This part closes a server's slot opening, holds one end of a PCIe card and lets its cooling air out, 1.3 l/s. We need 20,000 a year.

Datum: the card's bracket end (x = 0, card toward +x), its fingers' edge (y = 0) and its back (z = 0, parts toward +z).

- Card: 1.57 mm thick, 3.2 mm holes at x 7.3, y 9.5 and 63.4. M3 x 4 pan screws enter from its front. Nothing at the screws may reach beyond z −2.67.
- Chassis, made for 0.86 mm sheet: opening covered from z −1.27 to 17.15, inner face at x −1.02. A ledge at y 104.86 runs 11.4 mm outward, with a 6-32 or M3 screw at x −7, z −1.25. A slit takes a 10.2 mm tongue, centred at z 7.94, down to y −15.14.
- Lamps shine out at y 34.6, 38.2 and 56.2, z 2.3.

Shocks put 12 N on each card screw, across the card; cable plugs put 15 N on each toward −y. The part must earth to the chassis.

One folded piece can do all of this, so I stamp it from 0.86 mm DC01 steel in a progressive die and nickel it for a lasting earth contact.

Lips 2.8 mm deep along both edges make the plate about seven times as stiff as flat strip, before the vents. The lower lip runs out into two lugs, 8 mm wide. It lies 0.41 mm short of the card's back, so each lug steps up by that much at 15°.

The sheet alone holds 1.7 turns of M3. A drawn collar adds 1 mm, for 3.7 turns, and ends at z −1.86. At the lug's root, 12 N x 6.4 mm gives about 80 MPa and the cable push 10 MPa, below the steel's yield.

Three rows of 3.2 mm square vents open about 630 mm², so the air leaves at 2 m/s. Webs between them are 1 mm or more. The lamps get 1.8 mm holes.

The tongue's tip leans 5° to find its slit, and a flange ear bent 30° presses on the chassis.

CAD program (FreeCAD, mm):

```python
"""Bracket."""

import FreeCAD as App
import Part
from FreeCAD import Vector
from math import cos, degrees, radians, sin, sqrt, tan

CARD_T = 1.57
SCREW_X = 7.3
SCREW_YS = (9.5, 63.4)
SHEET, BEND_R, FLANGE_R, K_FACTOR = 0.86, 0.5, 0.86, 0.38
BRACKET_L, BRACKET_W, BRACKET_GAP = 120, 18.42, 1.02
FLANGE_Y, FLANGE_L, FLANGE_IN, FLANGE_OUT = 104.86, 11.43, 2.54, 3.17
JOG_Y, JOG_L = 98.5, 2
SLOT_W, SLOT_OFF, SLOT_H = 4.42, 5.08, 5.4  # for the chassis screw, 6-32 or M3
NICK_Z, NICK_W, NICK_L = 4.4, 3, 4.4
EAR_L, EAR_ANGLE = 3.4, 30
TONGUE_W, TONGUE_L, TIP_L, TIP_ANGLE = 10.2, 7.27, 5, 5
LIP_L, LIP_Y, LIP_R = 2.8, 2.5, 1
LUG_W, LUG_END, RELIEF = 8, 4, 1  # lugs behind the board
CARD_OFF = 2.84  # PCIe CEM: from the bracket's edge to the board's front
JOGGLE_X, JOGGLE_ANGLE = 2.1, 15  # each lug steps up to the board's back
THREAD = 3
COLLAR_H = 1
VENT, VENT_PITCH, VENT_ROW = 3.2, 4.2, 4.4
VENT_GROUPS = [(2, 9), (42.1, 3), (56.5, 10)]  # first column, columns
LAMP_YS, LAMP_Z, LAMP_HOLE = (56.2, 38.2, 34.6), 2.3, 1.8
SHEET_R, END_R = 0.45, 1.5
FACE_X = -BRACKET_GAP - SHEET
LOW_Z = CARD_T - CARD_OFF
HIGH_Z, MID_Z, BEND_Z = LOW_Z + BRACKET_W, LOW_Z + BRACKET_W / 2, LOW_Z + SHEET + BEND_R
JOGGLE_L = (-LOW_Z - SHEET - (2 * BEND_R + SHEET) * (1 - cos(radians(JOGGLE_ANGLE)))) / sin(radians(JOGGLE_ANGLE))
LUG_X = JOGGLE_X + (2 * BEND_R + SHEET) * sin(radians(JOGGLE_ANGLE)) + JOGGLE_L * cos(radians(JOGGLE_ANGLE))
TIP_Y, FLANGE_X = FLANGE_Y - BRACKET_L, FACE_X - FLANGE_L
FLANGE_LOW, FLANGE_HIGH = LOW_Z - FLANGE_OUT, HIGH_Z - FLANGE_IN
FLANGE_ROOT = FLANGE_Y - FLANGE_R
SHOULDER_Y = TIP_Y + TONGUE_L + (BRACKET_W - TONGUE_W) / 2
VENTS = [(y, MID_Z + row * VENT_ROW) for first, count in VENT_GROUPS
         for y in (first + i * VENT_PITCH for i in range(count)) for row in (-1, 0, 1)
         if row > -1 or all(abs(y - lamp) > VENT for lamp in LAMP_YS)]


def allowance(angle, radius):
    return radians(angle) * (radius + K_FACTOR * SHEET)


def frame(origin, x_dir, normal):
    """The placement of a plane, from its origin, x direction and normal."""
    x_dir, normal = Vector(x_dir), Vector(normal)
    return App.Placement(Vector(origin), App.Rotation(x_dir, normal.cross(x_dir), normal, "ZXY"))


def bend(root, toward, inside, width, radius, angle):
    """A bend of the bracket's sheet, from the middle of its start on the inner face; and the inner face's plane beyond it."""
    root, toward, inside, a = Vector(root), Vector(toward).normalize(), Vector(inside), radians(angle)
    section = Part.Face(Part.makePolygon([
        Vector(-SHEET, -width / 2, 0), Vector(0, -width / 2, 0), Vector(0, width / 2, 0),
        Vector(-SHEET, width / 2, 0), Vector(-SHEET, -width / 2, 0),
    ]))
    arc = section.revolve(Vector(radius, 0, 0), Vector(0, 1, 0), angle)
    arc.Placement = frame(root, inside, toward)
    end = root + toward * (radius * sin(a)) + inside * (radius * (1 - cos(a)))
    return arc, frame(end, toward * cos(a) + inside * sin(a), inside * cos(a) - toward * sin(a))


def rounded(plane, points, height):
    """A closed outline from corners (u, v) or (u, v, radius), extruded along the plane's normal; the first corner is sharp."""
    first = Vector(points[0][0], points[0][1], 0)
    edges, last = [], first
    for i in range(1, len(points)):
        u, v, *radius = points[i]
        corner = Vector(u, v, 0)
        if not radius:
            edges.append(Part.makeLine(last, corner))
            last = corner
            continue
        r = radius[0]
        back = (Vector(*points[i - 1][:2], 0) - corner).normalize()
        ahead = (Vector(*points[(i + 1) % len(points)][:2], 0) - corner).normalize()
        half = back.getAngle(ahead) / 2
        start, end = corner + back * (r / tan(half)), corner + ahead * (r / tan(half))
        middle = corner + (back + ahead).normalize() * (r / sin(half) - r)
        edges += [Part.makeLine(last, start), Part.Arc(start, middle, end).toShape()]
        last = end
    edges.append(Part.makeLine(last, first))
    solid = Part.Face(Part.Wire(edges)).extrude(Vector(0, 0, height))
    solid.Placement = plane
    return solid


def bracket_edges():
    """The plate's two long edges as (y, z, radius), from the tongue to the flange."""
    low = [(TIP_Y + TIP_L, MID_Z - TONGUE_W / 2), (TIP_Y + TONGUE_L, MID_Z - TONGUE_W / 2, END_R), (SHOULDER_Y, LOW_Z, END_R),
           (LIP_Y - RELIEF, LOW_Z, SHEET_R), (LIP_Y - RELIEF, BEND_Z + RELIEF, SHEET_R), (LIP_Y, BEND_Z + RELIEF, SHEET_R),
           (LIP_Y, BEND_Z), (JOG_Y, BEND_Z)]
    high = [(y, 2 * MID_Z - z, *radius) for y, z, *radius in low]
    low += [(JOG_Y, BEND_Z + RELIEF, SHEET_R), (JOG_Y + RELIEF, BEND_Z + RELIEF, SHEET_R), (JOG_Y + RELIEF, LOW_Z - RELIEF, SHEET_R),
            (JOG_Y + FLANGE_OUT, FLANGE_LOW, END_R), (FLANGE_ROOT, FLANGE_LOW)]
    high += [(JOG_Y + JOG_L, FLANGE_HIGH, END_R), (FLANGE_ROOT, FLANGE_HIGH)]
    return low, high


def lip_edge(lug_ys=()):
    """The free edge of a stiffening lip as (x, y, radius); the lower one runs out into the lugs, as far as the joggles."""
    lip = FACE_X + LIP_L
    edge = [(lip, LIP_Y, LIP_R)]
    for y in lug_ys:
        edge += [(lip, y - LUG_W / 2, LIP_R), (JOGGLE_X, y - LUG_W / 2), (JOGGLE_X, y + LUG_W / 2), (lip, y + LUG_W / 2, LIP_R)]
    return edge + [(lip, JOG_Y, LIP_R)]


low, high = bracket_edges()
nick_top, slot_x = NICK_Z + NICK_W / 2, FACE_X - SLOT_OFF

# plate, with vents and lamp holes
vent = Part.makeBox(SHEET, VENT, VENT, Vector(FACE_X, -VENT / 2, -VENT / 2))
vent = vent.makeFillet(SHEET_R, [edge for edge in vent.Edges if edge.BoundBox.XLength > SHEET / 2])
vents = [vent.translated(Vector(0, y, z)) for y, z in VENTS]
lamps = [Part.makeCylinder(LAMP_HOLE / 2, SHEET, Vector(FACE_X, y, LAMP_Z), Vector(1, 0, 0)) for y in LAMP_YS]
plate = rounded(frame((FACE_X, 0, 0), (0, 1, 0), (1, 0, 0)), high + low[::-1], SHEET).cut(vents + lamps)
parts = []

# flange, with the slot for the chassis screw and the nick beside the earthing ear
arc, _ = bend((FACE_X, FLANGE_ROOT, (FLANGE_LOW + FLANGE_HIGH) / 2), (0, 1, 0), (-1, 0, 0), FLANGE_HIGH - FLANGE_LOW, FLANGE_R, 90)
flange = rounded(
    frame((0, FLANGE_Y, 0), (1, 0, 0), (0, -1, 0)),
    [(FACE_X - FLANGE_R, FLANGE_LOW), (FACE_X - FLANGE_R, FLANGE_HIGH), (FLANGE_X, FLANGE_HIGH, END_R),
     (FLANGE_X, nick_top + EAR_L), (FLANGE_X + EAR_L, nick_top), (FLANGE_X + NICK_L, nick_top, SHEET_R),
     (FLANGE_X + NICK_L, nick_top - NICK_W, SHEET_R), (FLANGE_X, nick_top - NICK_W, SHEET_R), (FLANGE_X, FLANGE_LOW, END_R)],
    -SHEET,
)
slot_end = SLOT_H - SLOT_W / 2
slot = Part.makeBox(SLOT_W, SHEET, slot_end, Vector(slot_x - SLOT_W / 2, FLANGE_Y, FLANGE_LOW)).fuse(
    Part.makeCylinder(SLOT_W / 2, SHEET, Vector(slot_x, FLANGE_Y, FLANGE_LOW + slot_end), Vector(0, 1, 0))
)
parts += [arc, flange.cut(slot)]

# earthing ear
taken = allowance(EAR_ANGLE, BEND_R)
arc, plane = bend((FLANGE_X + EAR_L / 2, FLANGE_Y, nick_top + EAR_L / 2), (-1, 0, -1), (0, -1, 0), EAR_L * sqrt(2) - taken, BEND_R, EAR_ANGLE)
ear = EAR_L / sqrt(2) - taken
parts += [arc, rounded(plane, [(0, -ear), (ear, 0, SHEET_R), (0, ear)], -SHEET)]

# tip of the tongue, bent to lead into the chassis slit
arc, plane = bend((FACE_X, TIP_Y + TIP_L, MID_Z), (0, -1, 0), (-1, 0, 0), TONGUE_W, FLANGE_R, TIP_ANGLE)
tip = TIP_L - allowance(TIP_ANGLE, FLANGE_R)
parts += [arc, rounded(
    plane,
    [(0, -TONGUE_W / 2), (tip, -TONGUE_W / 2, END_R), (tip, TONGUE_W / 2, END_R), (0, TONGUE_W / 2)],
    -SHEET,
)]

# stiffening lips
start = BEND_R - BRACKET_GAP
for side, lug_ys in ((1, ()), (-1, SCREW_YS)):
    inner = MID_Z + side * (BRACKET_W / 2 - SHEET)
    arc, _ = bend((-BRACKET_GAP, (LIP_Y + JOG_Y) / 2, inner - side * BEND_R), (0, 0, side), (1, 0, 0), JOG_Y - LIP_Y, BEND_R, 90)
    lip = rounded(
        frame((0, 0, inner), (1, 0, 0), (0, 0, 1)),
        [(start, LIP_Y), *lip_edge(lug_ys), (start, JOG_Y)],
        side * SHEET,
    )
    parts += [arc, lip]

# joggled lugs
lug = SCREW_X + LUG_END - LUG_X
for y in SCREW_YS:
    arc, ramp = bend((JOGGLE_X, y, LOW_Z + SHEET), (1, 0, 0), (0, 0, 1), LUG_W, BEND_R, JOGGLE_ANGLE)
    joggle = rounded(
        ramp,
        [(0, -LUG_W / 2), (JOGGLE_L, -LUG_W / 2), (JOGGLE_L, LUG_W / 2), (0, LUG_W / 2)],
        -SHEET,
    )
    parts += [arc, joggle]
    along, down = ramp.Rotation.multVec(Vector(1, 0, 0)), ramp.Rotation.multVec(Vector(0, 0, -1))
    arc, plane = bend(ramp.multVec(Vector(JOGGLE_L, 0, -SHEET)), along, down, LUG_W, BEND_R, JOGGLE_ANGLE)
    end = rounded(
        plane,
        [(0, -LUG_W / 2), (lug, -LUG_W / 2, END_R), (lug, LUG_W / 2, END_R), (0, LUG_W / 2)],
        -SHEET,
    )
    parts += [arc, end]

# drawn, tapped collars in the lugs
screws = [Vector(SCREW_X, y, 0) for y in SCREW_YS]
parts += [Part.makeCylinder((THREAD + SHEET) / 2, SHEET + COLLAR_H, screw, Vector(0, 0, -1)) for screw in screws]
bracket = plate.multiFuse(parts).removeSplitter()
bracket = bracket.cut([Part.makeCylinder(THREAD / 2, SHEET + COLLAR_H, screw, Vector(0, 0, -1)) for screw in screws])

result = bracket
Part.show(result)
```
